- The lower arm of a 60 kg robot, between shoulder and elbow. 1,000 a year.
- Datum: the shoulder axis (y); z runs to the elbow axis, 850 mm away.
- At each axis it bolts to a reducer's carrier: face at y = −150 mm, 245 mm pilot, 18 M12 at 108 mm radius, six M16 at 82 mm and a 10 mm dowel at 111.5 mm. Screws go in from the far side.
- Peak torque: 9,000 Nm at the shoulder, 5,600 Nm at the elbow.
- Within 166 mm of the shoulder axis the neighbour begins at y = −133 mm; at the elbow it begins at y = −132 mm, with the heads of the reducer's case screws.
- End stops: 40 mm buffers, 200 mm from each axis at y = −124 mm, meet it 52 mm either side of its centreline; 45 kN.
- A 50 mm cable conduit runs lengthwise inside it at y = −262 mm.
- Hose brackets: two M8, 36 mm apart, at z = 208 and 628 mm.
- Zero gauge at x = −185 mm; 10 mm notch pin at x = 36, z = 663 mm.
- Oil mist, chips.

Stiffness decides here, because any bend shows at the tool. I cast a closed box in ductile iron, which bends less than half as far as aluminium. The conduit's path needs a core anyway, so the hollow comes with it.

The waist is about 228 × 180 mm with 8 mm walls. At 9 kNm it sees 9×10⁶ × 114 / 47×10⁶ = 22 MPa, before the corners are rounded.

Each eye has a 25 mm plate behind its carrier face. A round recess of 122 mm radius opens outward, so a driver reaches every carrier screw. The carrier bosses end at y = −136 mm, at least 3 mm short of the neighbours.

Two stop lugs point toward the middle of the arm and reach in to y = −104 mm, 20 mm past the buffer's centre. They are cored to 15 mm side walls so that they don't freeze last. The 26 mm tip leaves iron for the notch pin's hole.

Both eyes are milled in one set-up from each side.

The part in FreeCAD (millimetres):

```python
"""Link arm."""

import math
import FreeCAD as App
import Part
from FreeCAD import Vector

LINK_LENGTH = 850
STOCK, DRAFT = 3, 1.5  # on machined faces of castings; degrees
SLIP, LEAD = 0.06, 0.8  # play of a pilot; lead-in chamfer
PITCH = {4: 0.7, 8: 1.25, 10: 1.5}
CLEARANCE = {12: 13.5, 16: 17.5}
DRILL_POINT = 140
LOBES = (0, 120, 240)
OUTPUT_Y, WEB_PLATE = -150, 25  # output faces of the A2 and A3 reducers; the plate that is bolted to them
HUB, HUB_DOWEL = 245, 10  # diameters of a main reducer's carrier and of its dowel
LINK_R2, LINK_R3, LINK_WAIST_R = 160, 142, 2300
LINK_PARTING, LINK_WALL, LINK_EDGE = -215, 8, {-1: 30, 1: 22}
LINK_OUTER = [(-190, -245), (-40, -304), (120, -339), (330, -361), (540, -368), (720, -342), (860, -298), (1020, -238)]  # z, y
LINK_INNER = [(-190, -156), (0, -156), (170, -161), (330, -183), (520, -186), (690, -162), (850, -156), (1020, -156)]
RECESS_R, LINK_BOSS_Y = 122, -136
LUG_HALF, LUG_Y, LUG_R = 52, -104, (170, 228)
LUG_WALL, LUG_TIP = 14, 26  # the stop lugs are cored out from inside
LINK_PADS = [(208, -360), (628, -370)]  # z, y
LINK_BADGE, LINK_BADGE_TILT = (296, -354), 4.3  # z, y
LINK_RIB_R, LINK_RIB_ANGLES = 183, (-60, 0)
HARNESS_Y = -262
HARNESS_HOLE = 60
EAR = (36, -200, 30)
STAY_T = 8
GAUGE_T = 8
GAUGE_PIN, GAUGE_PIN_LENGTH = 3, 10
FEELER_HOLE = 5
LONG_FEELER = 34
NOTCH_PIN_D, NOTCH_PIN_LENGTH, NOTCH_HEAD_D, NOTCH_HEAD_T = 10, 12, 16, 4
A2_GAUGE_R, GAUGE_EAR_Y, GAUGE_EAR_T = 185, -177, 25
GAUGE_EAR = [(-A2_GAUGE_R, 10, 18), (-A2_GAUGE_R, -10, 18), (-120, 0, 46)]


def level(z, x=0, y=0, way=1):
    return App.Placement(Vector(x, y, z), App.Rotation(Vector(1, 0, 0), 90 - 90 * way))


def across(y, x=0, z=0, way=1):
    return App.Placement(Vector(x, y, z), App.Rotation(Vector(1, 0, 0), -90 * way))


def under(z):
    return level(z, way=-1)


def turn(angle):
    return App.Placement(Vector(), App.Rotation(Vector(0, 0, 1), angle))


def polar(r, angle):
    return r * math.cos(math.radians(angle)), r * math.sin(math.radians(angle))


def groups_of(r, *angles):
    """Three equal groups of holes, one over each post of a reducer's carrier."""
    return tuple(polar(r, lobe + a) for lobe in LOBES for a in angles)


def rounded_box(x0, x1, y0, y1, r):
    return [(x1 - r, y0 + r, r), (x1 - r, y1 - r, r), (x0 + r, y1 - r, r), (x0 + r, y0 + r, r)]


CENTRE = ((0, 0),)
HERE = App.Placement()
SIDE = across(0, way=-1)  # the side view: its x is x, its y is z, its z is -y
A2_CARRIER, A3_CARRIER = across(OUTPUT_Y) * turn(90), across(OUTPUT_Y, z=LINK_LENGTH) * turn(-90)
A2_GAUGE = across(GAUGE_EAR_Y, -A2_GAUGE_R, way=-1) * turn(90)
A3_GAUGE = across(-74, EAR[0], EAR[1] + 13) * turn(-10)
A3_NOTCH_PIN = level(LINK_LENGTH) * A3_GAUGE * level(GAUGE_T - LONG_FEELER - 2 - NOTCH_HEAD_T)
STAYS = [across(y, z=z, way=-1) for z, y in LINK_PADS]


def spans(circles):
    """The start and the sweep of the arc on each circle of an outline, in radians."""
    following = circles[1:] + circles[:1]
    normals = [math.atan2(b[1] - a[1], b[0] - a[0]) - math.acos((a[2] - b[2]) / math.dist(a[:2], b[:2])) for a, b in zip(circles, following)]
    arcs = []
    for k, circle in enumerate(circles):
        start, end = normals[k - 1], normals[k]
        arcs.append((start, (end - start) % math.tau if circle[2] > 0 else -((start - end) % math.tau)))
    return arcs


def point(circle, angle, inset=0, z=0):
    x, y, r = circle
    return Vector(x + (r - inset) * math.cos(angle), y + (r - inset) * math.sin(angle), z)


def outline(circles, inset=0, z=0):
    """The line that runs anticlockwise round circles (x, y, r) like a belt; a negative radius is a hollow."""
    edges = []
    for circle, after, (start, sweep) in zip(circles, circles[1:] + circles[:1], spans(circles)):
        first, middle, last = [point(circle, start + sweep * part, inset, z) for part in (0, 0.5, 1)]
        edges += [Part.Arc(first, middle, last).toShape(), Part.LineSegment(last, point(after, start + sweep, inset, z)).toShape()]
    return Part.Wire(edges)


def profile(points):
    """A face in the XZ plane through corners (u, v), or (u, v, radius) where they are rounded."""
    corners = [Vector(p[0], 0, p[1]) for p in points]
    bends = []
    for p, before, corner, after in zip(points, corners[-1:] + corners[:-1], corners, corners[1:] + corners[:1]):
        if len(p) == 2:
            bends.append((corner,))
            continue
        a, b = (before - corner).normalize(), (after - corner).normalize()
        half = a.getAngle(b) / 2
        reach = p[2] / math.tan(half)
        middle = corner + (a + b).normalize() * (p[2] / math.sin(half) - p[2])
        bends.append((corner + a * reach, middle, corner + b * reach))
    edges = []
    for bend, after in zip(bends, bends[1:] + bends[:1]):
        if len(bend) == 3:
            edges.append(Part.Arc(*bend).toShape())
        edges.append(Part.LineSegment(bend[-1], after[0]).toShape())
    return Part.Face(Part.Wire(edges))


def turned(points, at=HERE):
    """A body of revolution about z through corners (r, z)."""
    return profile(points).revolve(Vector(), Vector(0, 0, 1), 360).transformed(at.toMatrix())


def prism(shape, z0, z1, at=HERE):
    return Part.Face(outline(shape, 0, z0)).extrude(Vector(0, 0, z1 - z0)).transformed(at.toMatrix())


def flank(circle, angle, height, edge, draft):
    """The drafted line up the side of a pad, and the arc of its rounded top edge."""
    slope = math.radians(draft)
    inset = (height - edge) * math.tan(slope) + edge / math.cos(slope)
    low, middle, high = [point(circle, angle, inset - edge * math.cos(a), height - edge + edge * math.sin(a))
                         for a in (slope, (slope + math.pi / 2) / 2, math.pi / 2)]
    sides = [Part.LineSegment(point(circle, angle), low).toShape()]
    if edge:
        sides.append(Part.Arc(low, middle, high).toShape())
    return sides


def boss(circles, height, edge=0, at=HERE, draft=DRAFT):
    """A drafted pad with a rounded top edge, on one circle or on the outline round several."""
    slope = math.radians(draft)
    if len(circles) == 1:
        x, y, r = circles[0]
        pad = Part.makeCone(r, r - height * math.tan(slope), height, Vector(x, y, 0))
        if edge:
            top = max(pad.Faces, key=lambda face: face.CenterOfMass.z)
            pad = pad.makeFillet(edge, top.Edges)
    else:
        inset = (height - edge) * math.tan(slope) + edge / math.cos(slope)
        faces = [Part.Face(outline(circles)), Part.Face(outline(circles, inset, height))]
        for circle, after, (start, sweep) in zip(circles, circles[1:] + circles[:1], spans(circles)):
            end = start + sweep
            for side in flank(circle, start, height, edge, draft):
                faces.append(side.revolve(Vector(circle[0], circle[1], 0), Vector(0, 0, 1), math.degrees(sweep)))
            for side in flank(circle, end, height, edge, draft):
                faces.append(side.extrude(point(after, end) - point(circle, end)))
        pad = Part.makeSolid(Part.Shell(faces))
    return pad.transformed(at.toMatrix())


def seat(at, d, height, fit=False):
    """A round machined face or bore: its floor lies at `at`."""
    r, h = d / 2, height
    mouth = [(r, h - LEAD), (r + LEAD, h)] if fit else [(r, h)]
    return turned([(0, 0), (r, 0), *mouth, (0, h)], at)


def flat(at, w, h, height, corner=6):
    """A machined pad, w along x and h along y."""
    return prism(rounded_box(-w / 2, w / 2, -h / 2, h / 2, corner), 0, height, at)


def holes(at, points, size, depth, kind="drill"):
    """Holes down from `at`; kind is drill, ream, tap or spot (flat bottom)."""
    d, bottom = size, depth  # diameter and depth of the drill
    if kind == "tap":
        d, bottom = round(size - PITCH[size], 1), depth + 2 * PITCH[size]
    elif kind == "ream":
        d, bottom = size - 0.25, depth + 1
    tip = 0 if kind == "spot" else d / 2 / math.tan(math.radians(DRILL_POINT / 2))
    step = [(d / 2, -depth), (size / 2, -depth)] if d < size else []
    corners = [(0, -bottom - tip), (d / 2, -bottom), *step, (size / 2, 0), (0, 0)]
    return [turned(corners, at * level(0, x, y)) for x, y in points]


def notch_pin_cuts(at):
    """The seat of a notch pin whose head stands on `at`."""
    return [*holes(at * level(NOTCH_HEAD_T), CENTRE, NOTCH_HEAD_D + 2, NOTCH_HEAD_T, "spot"), *holes(at, CENTRE, NOTCH_PIN_D, NOTCH_PIN_LENGTH + 1, "ream")]


def output_seats(at, rim):
    """The faces that the carrier of a main reducer is bolted to, and those of its screws."""
    depth = LINK_BOSS_Y - OUTPUT_Y
    return [seat(at * level(depth), rim, STOCK + 1), seat(at, HUB + SLIP, depth, True), seat(at * under(-WEB_PLATE), 238, STOCK + 1)]


def output_holes(at):
    """The holes for the dowel, the outer and the inner screws of a main reducer's carrier."""
    depth = WEB_PLATE + STOCK + 1
    return [*holes(at, (polar(HUB / 2 - HUB_DOWEL - 1, 180),), HUB_DOWEL, HUB_DOWEL + 1, "ream"),
            *holes(at, groups_of(108, -32.5, -19.5, -6.5, 6.5, 19.5, 32.5), CLEARANCE[12], depth),
            *holes(at, groups_of(82, -11, 11), CLEARANCE[16], depth)]


def carrier_room(at):
    """The cast recess for a main reducer's carrier, relieved in the middle."""
    return turned([(0, -2), (55, -2), (58, STOCK), (HUB / 2 - STOCK - 1, STOCK, 3), (HUB / 2 - STOCK, 22), (0, 22)], at)


def link_outline():
    """The two eyes, and a hollow arc between them on each side."""
    a, b = LINK_R2 + LINK_WAIST_R + 0.5, LINK_R3 + LINK_WAIST_R + 0.5
    z = (a * a - b * b + LINK_LENGTH ** 2) / (2 * LINK_LENGTH)
    x = math.sqrt(a * a - z * z)
    return [(0, 0, LINK_R2), (x, z, -LINK_WAIST_R), (0, LINK_LENGTH, LINK_R3), (-x, z, -LINK_WAIST_R)]


def link_body(wall):
    """The outline, drafted from the parting both ways, crowned outside, hollowed inside and rounded along both edges."""
    halves = []
    for way, rows in ((-1, LINK_OUTER), (1, LINK_INNER)):
        circles = [(x, -way * z, r - wall) for x, z, r in link_outline()][::-way]
        half = boss(circles, 170, 0, across(LINK_PARTING, way=way))
        x = -2 * LINK_R2
        points = [Vector(x, y - way * wall, z) for z, y in rows]
        crown = Part.BSplineCurve()
        crown.interpolate(points)
        back = Part.makePolygon([points[-1], Vector(x, LINK_PARTING - way, rows[-1][0]), Vector(x, LINK_PARTING - way, rows[0][0]), points[0]])
        slab = Part.Face(Part.Wire([crown.toShape(), *back.Edges])).extrude(Vector(4 * LINK_R2, 0, 0))
        half = half.common(slab).Solids[0]
        face = max(half.Faces, key=lambda face: way * face.CenterOfMass.y)
        halves.append(half.makeFillet(LINK_EDGE[way] - wall, face.Edges))
    return halves[0].fuse(halves[1])


def link_rib():
    """The rib round the front of the lower eye."""
    first, last = [(*polar(LINK_RIB_R - 12, -a), 12) for a in LINK_RIB_ANGLES[::-1]]
    return [(*polar(LINK_R2 - 22, -LINK_RIB_ANGLES[1]), 12), first, (*polar(10, -sum(LINK_RIB_ANGLES) / 2), LINK_RIB_R - 9), last, (*polar(LINK_R2 - 22, -LINK_RIB_ANGLES[0]), 12)]


def link_skin():
    pieces = []
    for z, r, way in ((0, LINK_R2 - 4, -1), (LINK_LENGTH, LINK_R3 - 4, 1)):
        pieces.append(boss([(0, 0, r)], LINK_BOSS_Y + STOCK + 195, 0, across(-195, z=z)))
        lug = [(LUG_HALF - 11, LUG_R[0] + 12, 12), (LUG_HALF - 11, LUG_R[1] - 22, 12), (20, LUG_R[1] - 12, 12)]
        pieces.append(boss(lug + [(-x, y, r) for x, y, r in lug[::-1]], LUG_Y + 178, 7, across(-178, z=z) * turn(90 - 90 * way)))  # stop lug
    pieces += [boss(rounded_box(-42, 42, -23, 23, 12), 28, 0, stay * level(-26)) for stay in STAYS]
    pieces += [boss(shape, GAUGE_EAR_T, 3, across(GAUGE_EAR_Y)) for shape in (GAUGE_EAR, link_rib())]
    pieces += [boss([(0, 0, 24)], height, edge, across(LINK_PARTING, z=LINK_LENGTH + LINK_R3 - 8, way=way)) for way, height, edge in ((1, 55, 8), (-1, 5, 3))]
    tilt = App.Placement(Vector(), App.Rotation(Vector(1, 0, 0), LINK_BADGE_TILT))
    pieces.append(boss(rounded_box(-76, 76, -41, 41, 6), 7, 0, across(LINK_BADGE[1], z=LINK_BADGE[0], way=-1) * tilt, 10))
    skin = link_body(0)
    for piece in pieces:
        skin = skin.fuse(piece)
    return skin


def link_room():
    floor = WEB_PLATE - OUTPUT_Y
    room = link_body(LINK_WALL)
    for z, way in ((0, -1), (LINK_LENGTH, 1)):
        room = room.cut([prism([(0, z, RECESS_R + LINK_WALL + 4), (0, z + way * 160, 260)], 100, 400, SIDE),
                         Part.makeCylinder(HARNESS_HOLE / 2 + 10, RECESS_R + 26, Vector(0, HARNESS_Y, z), Vector(0, 0, -way))])
    pieces = [turned([(0, floor - 2), (55, floor - 2), (58, floor + STOCK), (RECESS_R, floor + STOCK, 2), (RECESS_R + 4, 400), (0, 400)], level(z) * SIDE)
              for z in (0, LINK_LENGTH)]
    pieces.append(Part.makeCylinder(HARNESS_HOLE / 2, LINK_LENGTH - 120, Vector(0, HARNESS_Y, 60)))
    hollow = rounded_box(LUG_WALL - LUG_HALF, LUG_HALF - LUG_WALL, LUG_R[0] + LUG_WALL, LUG_R[1] - LUG_WALL, 12)
    pieces += [boss(hollow, LUG_Y - LUG_TIP + 182, 6, across(-182, z=z) * turn(a)) for z, a in ((0, 180), (LINK_LENGTH, 0))]
    for piece in pieces:
        room = room.fuse(piece)
    return room


LINK_SEATS = [*output_seats(A2_CARRIER, 2 * LINK_R2), *output_seats(A3_CARRIER, 2 * LINK_R3),
              *[flat(stay, 92, 54, 3, 3) for stay in STAYS]]  # hose stay pads
LINK_HOLES = [*output_holes(A2_CARRIER), *output_holes(A3_CARRIER),
              *[hole for stay in STAYS for hole in holes(stay, ((-18, 0), (18, 0)), 8, 18 - STAY_T + 2 * PITCH[8], "tap")],
              *holes(across(LUG_Y, z=LINK_LENGTH - sum(LUG_R) / 2), CENTRE, 10, 16, "tap"),  # lug hole
              *notch_pin_cuts(A3_NOTCH_PIN),
              *holes(across(GAUGE_EAR_Y + GAUGE_EAR_T), (polar(LINK_RIB_R - 12, -LINK_RIB_ANGLES[0]),), 7, GAUGE_EAR_T + 1)]  # rib hole
LINK_JIG_HOLES = [*holes(A2_GAUGE, ((-14, 0), (14, 0)), 4, 14 - GAUGE_T + 2 * PITCH[4], "tap"),
                  *holes(A2_GAUGE, ((8, -6), (-8, 6)), GAUGE_PIN, GAUGE_PIN_LENGTH / 2 + 2),  # the jig's reamer runs to the drill's cone
                  *holes(A2_GAUGE, CENTRE, FEELER_HOLE, GAUGE_EAR_T + 1)]  # feeler way

link = link_skin()
link = link.cut([link_room(), carrier_room(A2_CARRIER), carrier_room(A3_CARRIER)])
link = link.cut(LINK_SEATS)
link = link.cut(LINK_HOLES + LINK_JIG_HOLES)

result = link.removeSplitter()
Part.show(result)
```
